We need the ring that frames the push button in each of a toy robot's ears and keeps that button from falling out. There are two per robot, so 60,000 a year.

Take the outer face of the ear's circuit board as zero and measure outward along the ear's axis.

- Board: a flat 24.9 mm disc with two sides cut off 9.8 mm from the centre.
- Head: its two halves close round the ring. They leave a 25.2 mm wide chamber from 0 to 1.8 mm and a 23.2 mm hole beyond. Round that hole the head's side is about 3.4 mm out.
- Button: 16 mm across, with an 18 mm flange from 0.8 to 2.4 mm at rest. It moves inward when pressed. Its edge is 5.1 mm out and its domed middle 7 mm.

Children will pick at the edge with their fingernails.

The head's chamber already offers a way to hold the ring: a 25 mm flange, 1.7 mm thick, sits in it with 0.1 mm of play and is trapped when the halves close. No screw or glue is needed. The barrel is 23 mm wide and fills the hole to 0.1 mm a side, which leaves little for a fingernail.

Inside, a counterbore of about 18.5 mm takes the button's flange and ends in a shoulder at 2.4 mm, so the button can go in but not come out. Ahead of it the hole is 16.3 mm, a running gap of 0.15 mm a side.

The rim ends at 5.2 mm, just above the button's edge, and a bevel 1.4 mm high slopes down to about 0.4 mm above the head, so only a small step is left to catch. The piece is fully round and moulded in ABS. The parting line and gate lie at the flange, where the head hides them.

The part in CadQuery (millimetres):

```python
"""Ear bezel. Along z from the ear board's face."""

import cadquery as cq

EAR_D = 23
EAR_BUTTON_D = 16
EAR_RIM = 31.4
EAR_BOARD_X = 26.2
EAR_FLANGE = 1.7
EAR_FLANGE_D = 25
EAR_STOP = 28.6

r, hole, top, stop = EAR_D / 2, EAR_BUTTON_D / 2 + 0.15, EAR_RIM - EAR_BOARD_X, EAR_STOP - EAR_BOARD_X
bezel = (
    cq.Workplane("XZ")
    .polyline([
        (hole + 1.2, 0), (EAR_FLANGE_D / 2, 0), (EAR_FLANGE_D / 2, EAR_FLANGE), (r, EAR_FLANGE),
        (r - 0.05, top - 1.4), (r - 2.1, top), (hole + 0.5, top),
        (hole, top - 0.5), (hole, stop), (hole + 1.1, stop),
    ])
    .close()
    .revolve(360, (0, 0, 0), (0, 1, 0))
)

result = bezel
```
